Two 1.9 mm steel balls sit opposite each other in the nose of a deep socket and must hold a loosened 50 g glow plug by friction, even when oily. This part presses both balls inward and keeps them from falling out.

It sits in a groove 11.1 mm in diameter and 2.1 mm wide, and has to get there over a 12 mm nose without losing its tension. Measured from the socket's axis, the balls' centres rest at 4.75 mm, so their crowns stand 0.15 mm above the groove's floor; a plug pushes each one out by up to 0.25 mm. The nose works in a 15 mm well. Yearly need is 6,000.

To hold 0.5 N at a friction of 0.1, each ball needs at least 2.5 N. A coil of spring wire gives that in very little height, and it is simply close-coiled, stress-relieved at about 250 °C, deburred and blackened.

Three turns of 0.5 mm wire at 0.51 mm pitch are 2.03 mm wide and just fill the groove, so a wire always lies near each ball's crown. Whole turns put both ends at the same angle, midway between the balls, and three wires cross each ball.

Fitted, the coil rides on the balls at a mean radius of 5.94 mm. It is wound to 5.45 mm, and I estimate 5 to 13 N a ball with a plug in, to be tested. Opening it to 12.2 mm bore for fitting strains the wire by 0.25 x (1/5.45 - 1/6.35) = 0.65%, which spring wire takes elastically once the stresses of coiling are relieved; as coiled it would lose some of its tension. With the balls pushed out it is 12.9 mm across, well inside the well.

CAD program (CadQuery, mm):

```python
"""Grip band."""

from math import sqrt
import cadquery as cq

HEX = 8.1  # for an 8 mm hexagon, ISO 691: 8.03 to 8.15 after plating
BALL_D = 1.9
BALL_PROUD = 0.25
BALL_AT = HEX / 2 - BALL_PROUD + BALL_D / 2
WIRE_D = 0.5
BAND_TURNS = 3  # whole turns, so that three wires cross each ball; the ends lie midway between the balls
BAND_PITCH = WIRE_D + 0.01
BAND_R = BALL_AT + sqrt(((BALL_D + WIRE_D) / 2) ** 2 - (BAND_PITCH / 4) ** 2)

height = BAND_TURNS * BAND_PITCH
coil = cq.Wire.makeHelix(BAND_PITCH, height, BAND_R, center=cq.Vector(0, 0, -height / 2))

band = (
    cq.Workplane(cq.Plane(origin=coil.positionAt(0), xDir=(1, 0, 0), normal=coil.tangentAt(0)))
    .circle(WIRE_D / 2)
    .sweep(coil, isFrenet=True)
)

result = band
```
